Two electronic units on an upright metal plate need a cover against leaves, dust and fingers, on a robot built twice a year. The plate is 2 mm thick, 196 mm wide and 198 mm high, and stands on a floor by a foot that is bent away from the cover, with an outer radius of 4 mm; its 4.5 mm holes lie 92 mm to each side of its middle, at heights of 20 and 190 mm. Screws come through it from behind, but a battery keeps any screwdriver from the lower hole on the right, seen from the cover's side. Units and wiring stand up to 41 mm off the plate, and the frame leaves 51 mm. The units give off some heat, and a shelf overhead keeps off water from above.

Between 41 mm of wiring and 51 mm of room, I make the cover a tub 48 mm deep with a 2.5 mm wall, so the inside is 45.5 mm. It's 200 mm wide and stops 0.5 mm above the floor, so it seats on the plate and not on the floor. The bosses are its real seat: the rim overlaps the plate by only 0.5 mm at the sides and top, and along the bottom the plate's bend leaves a chink of 0.1 mm.

One corner can't be screwed. There a 4 mm peg stands 3 mm proud of the rim and enters the plate's hole. All four corners have bosses 12 mm across, which run the full depth; the other three take tapping screws from behind, so the front stays plain.

Warm air rises, so nine slots, each 4 × 22 mm, open the top wall, where the shelf shelters them. The remaining walls are shut against leaves and fingers. Bare slots let in blown dust through 792 mm² of opening, since the shelf stops only what falls. So I have a strip of open filter foam, 110 × 30 × 3 mm, glued inside over all nine. Together they take up 100 × 22 mm, so the strip overlaps them by 5 mm at the ends and 4 mm along the sides, and the glue goes only there, to keep its pores open. Dust clogs the foam in time and holds the heat in, so it's cleaned or replaced whenever the cover is off.

PA12 powder printing suits two covers a year. It makes peg, bosses and slots in one piece and needs no draft, and the plastic needs no insulation from the wiring.

CAD program (build123d, mm):

```python
"""Box cover. Its rim lies on z = 0; y runs up from the floor plate."""

from build123d import *

M4_FREE = 4.5
PILOT = 3.3
PILOT_DEEP = 15
BOSS = 11
THIN = 2
SHELL = 2.5
BOX = 200
BOX_DEEP = 48
BOX_SCREWS, BOX_PEG = [(-92, 20), (-92, 190), (92, 190)], (92, 20)  # no driver gets past the battery to the fourth corner
Z = Vector(0, 0, 1)
UP = (Align.CENTER, Align.CENTER, Align.MIN)
CUT = Mode.SUBTRACT


def spot(at, z=Z, x=None):
    """A place at a point, with its z and x the given ways."""
    return Plane(origin=at, z_dir=z, x_dir=x).location


def boss(at, way, d, length, mode=Mode.ADD):
    with Locations(spot(at, way)):
        Cylinder(d / 2, length, align=UP, mode=mode)


def hole(at, way, d, deep):
    boss(at, way, d, deep, CUT)


def block(xs, ys, zs, mode=Mode.ADD):
    with Locations((sum(xs) / 2, sum(ys) / 2, sum(zs) / 2)):
        Box(abs(xs[1] - xs[0]), abs(ys[1] - ys[0]), abs(zs[1] - zs[0]), mode=mode)


with BuildPart() as cover:
    for inset, mode in ((0, Mode.ADD), (SHELL, CUT)):
        with BuildPart(mode=mode) as tub:
            block((inset - BOX / 2, BOX / 2 - inset), (0.5 + inset, BOX - inset), (0, BOX_DEEP - inset))
            fillet([e for e in tub.edges() if e.center().Z > 0], 5 - inset)
    for u, v in BOX_SCREWS + [BOX_PEG]:
        boss((u, v, 0), Z, BOSS + 1, BOX_DEEP - 1)
    for u, v in BOX_SCREWS:
        hole((u, v, 0), Z, PILOT, PILOT_DEEP + 1)
    boss((*BOX_PEG, 0), -Z, M4_FREE - 0.5, THIN + 1)
    for u in range(-70, 30, 12):  # vents, sheltered by the shelf; a strip of filter foam is glued inside over them
        block((u, u + 4), (BOX - 4, BOX), (12, 34), CUT)

result = cover.part
```
